We need a roof over the right drive wheel of a floor robot, to keep dirt out of the body, stop the wheel arm's upward swing and anchor its spring. Coordinates: x from the robot's middle, y forward of the axle, z from the floor.

It stands on a chassis rim at z = 26.5, outline x 97.3 to 139.2 and y −38.2 to 64.7. Bosses for 2.9 mm screws are at (102, 68.6), (143.2, 12) and (128, −42.2). The wheel's top reaches z = 66; the deck above is at 69.5, and at 69.2 further out than 136 mm from the robot's middle.

The arm's stop comes up at x 120.3 to 132.6, y = 0, z = 54, with 6 N standing and several times that in a bump. The arm's motor, 28 mm across with its sleeve, sticks out through the inner wall and swings from (y 47, z 48) to (35, 40.5). The spring lies at x = 131.1, z = 64.3, is 7 mm thick and pulls forward with 10.5 N from y = −28. It is hooked in last, from above. 200,000 a year.

The heights decide the roof: 2.1 mm thick with its top at 69.1, it leaves 1 mm over the tyre and 0.4 mm under the deck. At the outer corners, front and rear, where the deck is lower, that height would leave only 0.1 mm; mouldings vary by more, so the cover could hold the deck up. From 135 mm off the robot's middle outward the roof's top is therefore 0.3 mm lower, at 68.8, which leaves 0.4 mm there too and makes the roof 1.8 mm thick. I mould the hood in PC-ABS, which takes the arm's knocks, with 0.6° of draft on its deep walls.

A rib hangs from the roof to the arm's stop, with a second rib across it against buckling. The spring's slot runs close beside the rib, so the roof carries it as a cantilever, 24 mm long from the inner wall. With some 50 mm of roof at work (I = 38.6 mm⁴, E = 2300 MPa), 6 N lift it by 6 × 24³ / (3 × 2300 × 38.6) = 0.3 mm. From about 8 N on, and so in a bump, the roof leans on the deck, which has to take the rest; the tyre then still has about 0.5 mm. The inner wall is cut away from y = 19.5 to 62.1 and up to z = 63.2, so the motor clears it at both ends of its swing. But round the motor some 950 mm² of this window stay open, and the wheel can throw dirt through it into the body. The cover alone does not keep the dirt out, and its wall cannot close the window, since the motor swings there. I therefore ask the wheel arm's designer for a slack rubber boot, 0.4 mm thick, that follows the 14 mm of swing and the arm's 28° of turn. At the bottom the sleeve stands on the chassis rim (40.5 − 14 = 26.5), which stops the arm, so no rubber may come between them. The boot therefore lies on the body's side of the wall, with a tight cuff, 4 mm wide, round the bare motor (24.4 mm across) past the sleeve's end. Once the cover is screwed on, the boot's edge, 2 mm wide, is glued to the wall, round the hood's front corner and to the side of the rim, with a notch for the chassis rib at y = 45.5. The lever of the wheel-drop switch comes within 5.7 mm of the wall there. Beside it the boot must reach 19 mm when the arm is up. A single fold would be 19 / 2 = 9.5 mm deep and foul the lever, so the boot has two, each 19 / 4 = 4.8 mm deep. A sample must show that the boot's folds leave both lever and arm free; until then the need to keep dirt out is not met.

The spring must go in last, so the roof has a slot 8.2 mm wide above it. At the slot's rear end stands an eye, 4.4 × 3 mm with a 2 mm hole. Beside the hole 7.2 mm² remain, so 10.5 N makes only 1.5 MPa. Three ears, 2 mm thick, carry the screws outside the walls, where a driver reaches them from above.

CAD program (CadQuery, mm):

```python
"""Right wheel cover."""

import math
import cadquery as cq

DRAFT, DEEP_DRAFT, DEEP = 1.0, 0.6, 20  # degrees; faces deeper than DEEP take the smaller draft
RIB = 1.4
ST29 = {"d": 2.9, "head": (5.5, 2.4), "pilot": 2.3, "clear": 3.2, "boss": 6.2}  # thread-forming screws
WHEEL_R = 33
CASE_X = 120.3
ARM_EYE, ARM_STOP = (35.6, 31.3), 21
COAMING_X, COAMING_Y, COAMING_Z, COVER_Z, COVER_WALL = (97.3, 139.2), (-38.2, 64.7), 26.5, 69.1, 2.1
COVER_SCREWS = [(102, 68.6), (143.2, 12), (128, -42.2)]
LOW_DECK_R, LOW_DECK_STEP = 135, 0.3  # outside this radius the deck is lower, and so is the roof's top
SPRING_X = 131.1
COVER_EYE_Y = -28
SPRING_D = 7
EYE_SECTION, EYE_D, EYE_END = (4.4, 3), 2, 1.6  # the spring's two eyes; they are placed by the faces on which its hooks bear


def draft_of(depth):
    return DEEP_DRAFT if abs(depth) > DEEP else DRAFT


def lean(depth):
    return abs(depth) * math.tan(math.radians(draft_of(depth)))


def block(xs, ys, z0, z1):
    """A rib, pad or pocket from its root at z0 to z1, where it has the sizes given."""
    widening = 2 * lean(z1 - z0)
    return (
        cq.Workplane("XY", origin=(sum(xs) / 2, sum(ys) / 2, z0))
        .rect(xs[1] - xs[0] + widening, ys[1] - ys[0] + widening)
        .extrude(z1 - z0, taper=draft_of(z1 - z0))
    )


def post(points, z0, z1, d):
    """Round posts or pockets with draft, from their root at z0 to the diameter d at z1."""
    return (
        cq.Workplane("XY", origin=(0, 0, z0))
        .pushPoints(points)
        .circle(d / 2 + lean(z1 - z0))
        .extrude(z1 - z0, taper=draft_of(z1 - z0))
    )


def span(size, middle=0):
    return middle - size / 2, middle + size / 2


SPRING_Z = WHEEL_R + ARM_EYE[1]


def cover_hood(inset):
    height = COVER_Z - inset - COAMING_Z
    outline = (
        cq.Sketch()
        .rect(COAMING_X[1] - COAMING_X[0] - 2 * inset, COAMING_Y[1] - COAMING_Y[0] - 2 * inset)
        .vertices()
        .fillet(6 - inset)
    )
    return (
        cq.Workplane("XY", origin=(sum(COAMING_X) / 2, sum(COAMING_Y) / 2, COAMING_Z))
        .placeSketch(outline)
        .extrude(height, taper=draft_of(height))
        .faces(">Z")
        .edges()
        .fillet(3.5 - inset)
    )


MOTOR_GAP = ((90, COAMING_X[0] + 3.6), (19.5, COAMING_Y[1] - 2.6), COAMING_Z - 1, 63.2)  # the motor swings here; a boot on the arm is to close it
SPRING_SLOT = (span(SPRING_D + 1.2, SPRING_X), (COAMING_Y[0] + 4, ARM_EYE[0] + 9), COVER_Z + 1, SPRING_Z - EYE_SECTION[1] / 2)

roof, eye_z = COVER_Z - COVER_WALL, span(EYE_SECTION[1], SPRING_Z)

# room under the lower part of the deck
low_deck = (
    cq.Workplane("XY", origin=(0, 0, COVER_Z - LOW_DECK_STEP))
    .circle(160)
    .circle(LOW_DECK_R)
    .extrude(LOW_DECK_STEP + 1)
)

# ears
ears = (
    cq.Workplane("XY", origin=(0, 0, COAMING_Z))
    .pushPoints([
        (min(x, COAMING_X[1] + 1.5), max(min(y, COAMING_Y[1] + 1), COAMING_Y[0] - 1.5))
        for x, y in COVER_SCREWS
    ])
    .rect(7, 7)
    .extrude(2)
)
screw_holes = cq.Workplane("XY").pushPoints(COVER_SCREWS).circle(ST29["clear"] / 2).extrude(40)

cover = (
    cover_hood(0)
    .cut(low_deck)
    .union(post(COVER_SCREWS, COAMING_Z, COAMING_Z + 2, 7))
    .union(ears)
    .cut(cover_hood(COVER_WALL))
    .cut(screw_holes)
    .cut(block(*MOTOR_GAP))
)

# upper stop
cover = cover.union(
    block((CASE_X + 0.5, CASE_X + 6), span(2.4), roof + 0.5, WHEEL_R + ARM_STOP + 0.11)
).union(
    block(span(RIB, CASE_X + 3), span(7), roof + 0.5, WHEEL_R + ARM_STOP + 2)
)

# the spring's eye and its root
eye_root = block(span(EYE_SECTION[0], SPRING_X), (COAMING_Y[0] + 1.5, SPRING_SLOT[1][0] + 1), roof + 0.5, eye_z[0])
eye_y = (COAMING_Y[0] + 1.5, COVER_EYE_Y + EYE_END)
eye = (
    cq.Workplane("XY", origin=(SPRING_X, sum(eye_y) / 2, SPRING_Z))
    .box(EYE_SECTION[0], eye_y[1] - eye_y[0], EYE_SECTION[1])
    .edges("|Z")
    .fillet(1.5)
)
eye_hole = (
    cq.Workplane("XY", origin=(SPRING_X, COVER_EYE_Y - EYE_D / 2, eye_z[0] - 1))
    .circle(EYE_D / 2)
    .extrude(EYE_SECTION[1] + 2)
)
cover = cover.union(eye_root).cut(block(*SPRING_SLOT)).union(eye).cut(eye_hole)

result = cover
```
